- Fold-down rotor arm of a small quadcopter, and one side of the cube when folded. Four per craft, 400,000 a year.
- Datum: motor axis in the top face, hinge toward +y.
- Hinge axis: along x at y = 29.8, 5 mm down; 90° of swing. The lid's lugs leave 29.4 mm between them. Its stop lip is at y = 30.2, 1.2 to 2.2 mm down, its wall at y = 32.6.
- Two 1.5 mm pins enter from the ends and turn with the wing.
- Spring: 3 mm coil on one pin, from x = 2.8 to 10.8. One 0.5 mm leg pushes up under the wing at x = 10.5, 3.5 mm down; the other runs to the lid at x = 3.1. 6.7 N mm open, 15 N mm shut.
- Motor: 8 x 16 mm can, shaft down, rear face 2.6 mm down, up to 0.35 N of thrust upward, hot in use. Two 0.8 mm leads go to the hinge's middle.
- A 55 mm propeller 21 mm down draws its air through the wing.
- Closing magnet: 2 x 2 mm, at y = -25.2, face 6.5 mm down.
- Folded neighbours limit the half-width to 28.2 mm at that depth.

The propeller breathes through this panel, so it is a frame and not a plate: 56 mm square, bevelled, with 1 mm rim walls and a lattice of 1.5 mm ribs.

Thrust makes 0.35 x 29.8 = 10.4 N mm at the hinge. A channel-shaped spar 9.2 mm wide carries it, deepening from 4.2 mm near the motor to 6.5 mm at the rim. The leads lie inside it, held by two combs. Each comb has two slots, 0.7 mm wide at the mouth, with a 1 mm tooth between them, so that each pinches one 0.8 mm lead. They open downward, and the motor socket's slot, if it ran on through the combs, would not hold the leads: it is 1.65 mm wide there, 0.05 mm more than the pair. So it ends just behind the socket.

The socket's 7.9 mm bore grips the can over 2.8 mm near its seat, then opens slightly to guide it. Thrust presses the can onto the seat. Heat will relax the grip, so a slot for the leads also takes adhesive.

The knuckle is 29 mm long, with a flat back that meets the stop. Its bays open downward for the spring, and a 3 mm gate in the middle passes the leads. Only the 1.48 mm pin bores need slides, one from each end. ABS suits the thin ribs and the press fits.

CAD program (build123d, mm):

```python
"""Wing."""

import functools
import math
from build123d import *

WALL, FLOOR = 1.0, 1.2
RIB = 1.0
DRAFT, PIN_DRAFT = 1.0, 0.6
SIDES = (0, 90, 180, 270)
HEIGHT = 72
PANEL, PANEL_TOP, PANEL_DEPTH, LAND = 56, 48.8, 6.5, 0.8
CORNER, CORNER_TOP, EDGE_ROUND = 2.5, 2.0, 0.5
BEVEL = (PANEL - PANEL_TOP) / 2 / (PANEL_DEPTH - LAND)
NODE, LATTICE_RIB, NODE_ROUND, TIP_ROUND = 11.25, 1.5, 2.4, 0.5
PILOT = 1.12
LEAD_IN = 0.3
PLAY = 0.1
ARM = 59.5
HINGE_Y = 29.7
HINGE_DROP = 5
PIVOT = ARM - HINGE_Y
KNUCKLE, KNUCKLE_TOP, EYE, BARREL = 29, 0.4, 1.7, 2.6
STOP_Y = 29.3
SPRING_BAY, WIRE_GATE = (2.6, 11), 3  # from and to, each side of the middle
POCKETS = ((4, 7), (11, 5))  # middle and length; ribs of 1.0 between them
POCKET_W = 2.3
PIN_TIGHT = 1.48
SPRING_WIRE = 0.5
SPRING_R = 1.25
LEG_SLOT = 1.2
SPRING_SEAT = SPRING_R + SPRING_WIRE / 2 - HINGE_DROP
WING_FRAME, LATTICE_DEPTH, DIMPLE, DIMPLE_DEPTH = 23, 1.5, 1.0, 0.2
SPAR, SPAR_DEPTH, GROOVE, GROOVE_DEPTH = 9.2, 4.2, 5.6, 0.5
SPAR_TAPER = (4.5, 20)  # between these places its flanges deepen to the rim's lower edge
WINDOW, WINDOW_Y = (2, 2.4), 5.2
SOCKET, SOCKET_END, SOCKET_BORE, RIDGE, RIDGE_Y = 10.3, 12.2, 7.9, 4.4, 6.6
MOTOR_SEAT, SEAT_LAND, SEAT_BORE, LEAD_SLOT, COMBS = 2.6, 2.8, 6.4, 2, (10, 18)
LEAD_GRIP = 0.7  # mouth of a comb's slot, which pinches one lead of 0.8
MAGNET, MAGNET_Z = 2, 12
MAGNET_H = 2
MAGNET_HOLE = 2.06
KEEPER_Y = PIVOT - (HEIGHT - HINGE_DROP - MAGNET_Z)
END_CAP = 0.6


def level(z):
    return Plane.XY.offset(z)


def corners(at):
    return [(x * at, y * at) for x in (-1, 1) for y in (-1, 1)]


def squares(rows, ruled=True):
    """A solid through rounded squares: height, side, corner radius."""
    with BuildPart() as body:
        for z, side, radius in rows:
            with BuildSketch(level(z)):
                RectangleRounded(side, side, radius)
        loft(ruled=ruled)
    return body.part


def posts(places, d, start, end, taper=DRAFT):
    """Round bosses or core pins, d across at their root."""
    with BuildPart() as body:
        with BuildSketch(level(start)):
            with Locations(*places):
                Circle(d / 2)
        extrude(amount=end - start, taper=taper)
    return body.part


def turned(*outline):
    """A round solid from its outline of radius and height."""
    with BuildPart() as body:
        with BuildSketch(Plane.XZ):
            Polygon(*outline, align=None)
        revolve(axis=Axis.Z)
    return body.part


def pilots(places, mouth, end, d=PILOT, lead=LEAD_IN):
    """Holes along z with a lead-in at their mouth. Those for screws have draft; pin bores and magnet seats have none."""
    way = math.copysign(1, end - mouth)
    narrowing = abs(end - mouth) * math.tan(math.radians(PIN_DRAFT)) * (d == PILOT)
    with BuildPart() as hole:
        with BuildSketch(Plane.XZ):
            Polygon((0, mouth), (d / 2 + lead, mouth), (d / 2, mouth + way * lead), (d / 2 - narrowing, end), (0, end), align=None)
        revolve(axis=Axis.Z)
    return [Pos(*place) * hole.part for place in places]


def block(size, at, start, end, taper=DRAFT, radius=0):
    """A drafted block or pocket, of that size at its root."""
    with BuildPart() as body:
        for z, inset in ((start, 0), (end, abs(end - start) * math.tan(math.radians(taper)))):
            with BuildSketch(level(z)):
                with Locations(at):
                    width, depth = (side - 2 * inset for side in size)
                    RectangleRounded(width, depth, radius - inset) if radius else Rectangle(width, depth)
        loft(ruled=True)
    return body.part


@functools.cache
def panel():
    """The wing's bevelled square, its top at z = 0."""
    with BuildPart() as body:
        add(squares([(-PANEL_DEPTH, PANEL, CORNER), (LAND - PANEL_DEPTH, PANEL, CORNER), (0, PANEL_TOP, CORNER_TOP)]))
        fillet(body.faces().sort_by(Axis.Z)[-1].edges(), EDGE_ROUND)
    return body.part


def panel_room(ceiling, wall=WALL):
    """What a wall of that thickness leaves inside the bevelled square."""
    knee = LAND - PANEL_DEPTH - wall * math.tan(math.atan(BEVEL) / 2)
    side = PANEL - 2 * wall
    return squares([(-PANEL_DEPTH - 1, side, CORNER - wall), (knee, side, CORNER - wall),
                    (ceiling, side - 2 * BEVEL * (ceiling - knee), CORNER - wall)])


def lattice(frame, point_round, diamonds=SIDES):
    """The cells between two diagonals and a diamond: four squares on their points and eight triangles."""
    inset = LATTICE_RIB / math.sqrt(2)
    reach, half_base = NODE - inset, frame - NODE - inset
    with BuildSketch() as diamond:
        Polygon((0, -inset), (-reach, -NODE), (0, -NODE - reach), (reach, -NODE), align=None)
        fillet(diamond.vertices().sort_by(Axis.Y)[1:], NODE_ROUND)
        fillet(diamond.vertices().sort_by(Axis.Y)[0], point_round)
    with BuildSketch() as triangle:
        Polygon((0, -NODE - inset), (-half_base, -frame), (half_base, -frame), align=None)
        fillet(triangle.vertices().sort_by(Axis.Y)[-1], NODE_ROUND)
        fillet(triangle.vertices().group_by(Axis.Y)[0], TIP_ROUND)
    with BuildSketch() as cells:
        add([diamond.sketch.rotate(Axis.Z, turn) for turn in diamonds])
        add([(Pos(x, 0) * triangle.sketch).rotate(Axis.Z, turn) for turn in SIDES for x in (-NODE, NODE)])
    return cells.sketch


def knuckle():
    """The wing's half of the hinge: a flat back that is the open stop, a barrel that hides the spring, four cheeks."""
    stop, z = ARM - STOP_Y, -HINGE_DROP
    on_barrel = (stop, z + math.sqrt(BARREL ** 2 - (stop - PIVOT) ** 2))
    root = PANEL_TOP / 2 - EDGE_ROUND
    first, last = SPRING_BAY
    with BuildPart() as body:
        with BuildSketch(Plane.YZ):
            with BuildLine():
                Polyline((PIVOT, z - EYE), (PANEL / 2 - WALL / 2, -PANEL_DEPTH), (root, -LATTICE_DEPTH), (root, -KNUCKLE_TOP / 2),
                         (stop, -KNUCKLE_TOP), on_barrel)
                RadiusArc(on_barrel, (PIVOT + BARREL, z), BARREL)
                Line((PIVOT + BARREL, z), (PIVOT + EYE, z))
                RadiusArc((PIVOT + EYE, z), (PIVOT, z - EYE), EYE)
            make_face()
        extrude(amount=KNUCKLE, both=True)
        add(block((KNUCKLE + 0.1, PANEL), (0, PIVOT), z - BARREL, 0), mode=Mode.INTERSECT)
        # spring bays and the gate for the motor leads, open below; a coil pressed onto its bay's round floor is in line with the pin
        for x, width in ((0, WIRE_GATE), *((side * (first + last) / 2, last - first) for side in (-1, 1))):
            with BuildSketch(Plane.YZ.offset(x)):
                with Locations((PIVOT, z - EYE)):
                    SlotCenterToCenter(2 * EYE, 2 * EYE, rotation=90)
            extrude(amount=width / 2, both=True, mode=Mode.SUBTRACT)
    return body.part


@functools.cache
def make_wing():
    """Lattice panel with motor socket, lead channel and knuckle. Origin: the motor's axis in the top face; the hinge lies toward +y."""
    z, ceiling = -HINGE_DROP, -GROOVE_DEPTH - WALL
    inner_rim = PANEL / 2 - WALL
    with BuildPart() as wing:
        add(panel())
        add(knuckle())
        add(panel_room(-LATTICE_DEPTH), mode=Mode.SUBTRACT)
        # coring behind the knuckle
        add(block((KNUCKLE - 2 * WALL, 2 * BARREL), (0, inner_rim - BARREL), -PANEL_DEPTH, z + EYE), mode=Mode.SUBTRACT)
        # lattice windows, less the spar
        with BuildSketch(level(-LATTICE_DEPTH)) as windows:
            add(lattice(WING_FRAME, TIP_ROUND * 2))
            Circle(SOCKET / 2, mode=Mode.SUBTRACT)
            Rectangle(SPAR, PANEL, align=(Align.CENTER, Align.MIN), mode=Mode.SUBTRACT)
        extrude(amount=LATTICE_DEPTH, mode=Mode.SUBTRACT)
        add(posts(corners(NODE), DIMPLE, 0, -DIMPLE_DEPTH, 30), mode=Mode.SUBTRACT)
        # spar: a channel that carries the wing's load, and the motor leads in two combs
        with BuildSketch(Plane.YZ):
            Polygon((0, -LATTICE_DEPTH), (0, -SPAR_DEPTH), (SPAR_TAPER[0], -SPAR_DEPTH), (SPAR_TAPER[1], -PANEL_DEPTH),
                    (PANEL / 2, -PANEL_DEPTH), (PANEL / 2, -LATTICE_DEPTH), align=None)
        add(extrude(amount=SPAR, both=True, mode=Mode.PRIVATE) & block((SPAR, inner_rim + WALL / 2), (0, inner_rim / 2 + WALL / 4), -LATTICE_DEPTH, -PANEL_DEPTH - 1))
        add(block((SPAR - 2 * FLOOR, inner_rim), (0, inner_rim / 2), -PANEL_DEPTH, z + EYE), mode=Mode.SUBTRACT)
        add(block((SPAR - 2 * FLOOR - 2 * PLAY, PANEL_TOP / 2), (0, PANEL_TOP / 4), z + EYE, -LATTICE_DEPTH), mode=Mode.SUBTRACT)
        for y in COMBS:
            add(block((SPAR - WALL, WALL + PLAY), (0, y), -LATTICE_DEPTH, z + EYE))
            for side in (-1, 1):
                add(block((LEAD_GRIP, 2 * WALL), (side * (RIB + LEAD_GRIP) / 2, y), z + EYE, -LATTICE_DEPTH), mode=Mode.SUBTRACT)
        # motor socket: 0.1 tight, with a seat that takes the thrust; the slot in its ridge passes the leads and is then filled with adhesive
        add(posts([(0, 0)], SOCKET, -LATTICE_DEPTH, -SOCKET_END, DRAFT))
        add(block((RIDGE, RIDGE_Y), (0, RIDGE_Y / 2), -LATTICE_DEPTH, -SOCKET_END, radius=2 * TIP_ROUND))
        grip = MOTOR_SEAT + END_CAP
        mouth = SOCKET_BORE / 2 + (SOCKET_END - grip - SEAT_LAND) * math.tan(math.radians(PIN_DRAFT))
        add(turned((0, -SOCKET_END), (mouth + LEAD_IN / 2, -SOCKET_END), (mouth, LEAD_IN - SOCKET_END), (SOCKET_BORE / 2, -grip - SEAT_LAND),
                   (SOCKET_BORE / 2, -grip), (SOCKET_BORE / 2 - PLAY / 2, -MOTOR_SEAT), (0, -MOTOR_SEAT)), mode=Mode.SUBTRACT)
        add(posts([(0, 0)], SEAT_BORE, -MOTOR_SEAT, ceiling), mode=Mode.SUBTRACT)
        add(block((LEAD_SLOT, RIDGE_Y + WALL), (0, (RIDGE_Y + WALL) / 2), -SOCKET_END, -LATTICE_DEPTH, DRAFT), mode=Mode.SUBTRACT)
        # sunken name plate, and the window over the lead slot
        with BuildSketch():
            with Locations((0, WING_FRAME / 2 - GROOVE / 3)):
                Rectangle(GROOVE, WING_FRAME + GROOVE * 2 / 3)
            fillet(vertices().group_by(Axis.Y)[0], GROOVE / 2 - 0.2)
        extrude(amount=-GROOVE_DEPTH, taper=3 * DRAFT, mode=Mode.SUBTRACT)
        add(block(WINDOW, (0, WINDOW_Y), 0, -LATTICE_DEPTH), mode=Mode.SUBTRACT)
        # knuckle: coring pockets, ways for the leads and both spring legs, pin bores
        for x, length in POCKETS:
            for side in (-1, 1):
                add(block((length, POCKET_W), (side * x, ARM - STOP_Y - RIB - POCKET_W / 2), 0, z + EYE + RIB), mode=Mode.SUBTRACT)
        add(block((WIRE_GATE, 4 * BARREL), (0, PIVOT), -PANEL_DEPTH - 1, z + EYE, 0), mode=Mode.SUBTRACT)
        add(block((LEG_SLOT, 2 * BARREL), (SPRING_BAY[0] + LEG_SLOT / 2, PIVOT + BARREL), z - BARREL, z + EYE, 0), mode=Mode.SUBTRACT)
        add(block((LEG_SLOT, 2 * BARREL), (SPRING_BAY[1] - LEG_SLOT / 2, PIVOT - BARREL), z - BARREL, SPRING_SEAT, 0), mode=Mode.SUBTRACT)
        for side in (-1, 1):
            add(Plane((0, PIVOT, z), z_dir=(side, 0, 0)) * pilots([(0, 0)], KNUCKLE / 2 + PLAY, 0, PIN_TIGHT)[0], mode=Mode.SUBTRACT)
        # seat of the closing magnet under the free edge
        add(block((MAGNET + 2 * RIB, MAGNET + 2 * RIB + WALL / 2), (0, KEEPER_Y - WALL / 4), -PANEL_DEPTH, -WALL, -DRAFT, WALL) & panel_room(-WALL, WALL / 2))
        add(pilots([(0, KEEPER_Y)], -PANEL_DEPTH, MAGNET_H - PANEL_DEPTH, MAGNET_HOLE, LEAD_IN / 2), mode=Mode.SUBTRACT)
        add(posts([(0, KEEPER_Y + LEAD_IN)], MAGNET - 2 * LEAD_IN, MAGNET_H - PANEL_DEPTH, -LATTICE_DEPTH - WALL), mode=Mode.SUBTRACT)
    return wing.part


result = make_wing()
```
